This oil line joins a check valve on a hydraulic jack to the port at the jack's lower end, at 205 bar and about 5 L/min. Both connections lie in one upright plane, 72 mm from the jack's axis. Take the port elbow's centre as datum, with y sideways and z up. The elbow's mouth is at y −14, z 0, faces −y and is made for welding to a 9.5 mm line. The valve's cutting-ring union, for the same line size, faces down at y 42, z 344, and the line enters it by 10 mm. Mounting plates between z 7 and z 33 reach to 60 mm from the jack's axis. The jack works outdoors and is knocked about. 36 are needed a year.

Union and elbow both take 3/8 inch line, so I use 9.525 × 1.2 mm steel pipe in S235, which bends cold and welds to the elbow. At 205 bar the wall sees 20.5 × 9.525 / 2.4 = 81 MPa.

The union looks down at y 42, but the elbow's mouth looks the other way, so the pipe has to cross over and come back. It drops to z 79, runs across to y −78, drops again to z 0 and returns to the elbow. All three bends are square, lie in one plane and share a 22 mm centre-line radius, so one former does them and the finished pipe can be checked flat on a drawing. The last leg keeps 42 mm straight before the weld. At 72 mm from the jack's axis the pipe passes the mounting plates with 7 mm to spare.

The model, in build123d:

```python
"""Jack low pipe.

It is drawn flat: x here is the brief's y, and y here is the brief's z plus 606, so the port elbow's centre is at (0, 606).
"""

from build123d import *

PIPE = 9.525
PIPE_WALL = 1.2
PIPE_BEND = 22
JACK_VALVE_Z = 1000
JACK_PIPE_Y = 42
JACK_PIPE_LOOP = -78
JACK_PIPE_KNEE = 685
JACK_LOW_PORT = 606
PIPE_SEAT = 10
UNION_TOP = 50
CUT = Mode.SUBTRACT


def oil_pipe(*points):
    with BuildLine(mode=Mode.PRIVATE) as path:
        FilletPolyline(*points, radius=PIPE_BEND) if len(points) > 2 else Line(*points)
    with BuildSketch(mode=Mode.PRIVATE) as section:
        Circle(PIPE / 2)
        Circle(PIPE / 2 - PIPE_WALL, mode=CUT)
    sweep(Plane(points[0], z_dir=Vector(points[1]) - Vector(points[0])) * section.sketch, path.wire())


LOW_PIPE = [(JACK_PIPE_Y, JACK_VALVE_Z - UNION_TOP + PIPE_SEAT, 0), (JACK_PIPE_Y, JACK_PIPE_KNEE, 0), (JACK_PIPE_LOOP, JACK_PIPE_KNEE, 0),
            (JACK_PIPE_LOOP, JACK_LOW_PORT, 0), (-14, JACK_LOW_PORT, 0)]

with BuildPart() as pipe:
    oil_pipe(*LOW_PIPE)

result = pipe.part
```
